On top of a robot's column, two chain sheaves turn in the open. They need a roof that joins two flat side sheets into one hood. Datum: the column's rear face (x = 0, forward positive) and its top face (z = 0).

- The column is 300 deep and 300 wide. The side sheets stand flush against its sides, 300 apart, and are welded to this part.
- Sheaves with chain: centre x = 250, z = 80, radius 106.
- The chains run down in front at x = 350.
- A level front sheet, its top at z = 10, closes the hood from below and carries the roof's front edge.
- The rear must lap down over the column against dust.
- No load but its own weight. 120 a year.

One strip of 2 mm DC01, 300 wide, can form the back, roof and front with no seam across the top. It is laser-cut flat and bent six times, working from both ends toward the crown so that the press always has room.

From the rear, the strip starts at z = -75 and lies against the column's back as a lap of 75 mm. At z = 10 it turns forward, 8 mm above the column's top, and steps up at x = 68. It then slopes to a flat crown at z = 195. Under the crown 7 mm stay free above the sheaves. The slopes clear them by about 50.

The front slopes down to x = 428 and drops to z = 10, where its edge stands on the level sheet. The chains at x = 350 hang well inside.

The bends stiffen the thin sheet, and the side sheets hold its shape once welded.

The model, in CadQuery:

```python
"""Hood wrap. X runs forward, Y up and Z across; the column's rear face is at X = -175, its top face at Y = 3095."""

import cadquery as cq

COLUMN_BACK = -175
COLUMN_HALF = 150
SHEET = 2
HOOD_Z, HOOD_SHELF, HOOD_KNEE, HOOD_TOP, HOOD_BASE, HOOD_CROWN = 3020, 3105, 3160, 3290, (-107, 253), (-55, 200)
HOOD_BACK = COLUMN_BACK - SHEET
HOOD_LINE = [(HOOD_BACK, HOOD_Z), (HOOD_BACK, HOOD_SHELF), (HOOD_BASE[0], HOOD_SHELF), (HOOD_BASE[0], HOOD_KNEE), (HOOD_CROWN[0], HOOD_TOP),
             (HOOD_CROWN[1], HOOD_TOP), (HOOD_BASE[1], HOOD_KNEE), (HOOD_BASE[1], HOOD_SHELF)]


def strip(points, t, r, width):
    """A bent sheet of the given width that lies to the right of the line through the points, with inside radius r."""
    points = [cq.Vector(*p) for p in points]
    ways = [(b - a).normalized() for a, b in zip(points, points[1:])]
    rights = [cq.Vector(w.y, -w.x) for w in ways]
    inner = [p + (a + b) * (t / (1 + a.dot(b))) for p, a, b in zip(points, [rights[0], *rights], [*rights, rights[-1]])]
    outline = [(p.x, p.y) for p in [*points, *inner[::-1]]]
    body = cq.Workplane("XY").polyline(outline).close().extrude(width)
    for k in range(1, len(ways)):
        turns_right = ways[k - 1].cross(ways[k]).z < 0
        for corner, radius in ((points[k], r + t * turns_right), (inner[k], r + t * (not turns_right))):
            bend = cq.selectors.NearestToPointSelector((corner.x, corner.y, width / 2))
            body = body.edges(bend).fillet(radius)
    return body


def make_hood_wrap():
    return strip(HOOD_LINE, SHEET, SHEET, 2 * COLUMN_HALF)


result = make_hood_wrap()
```
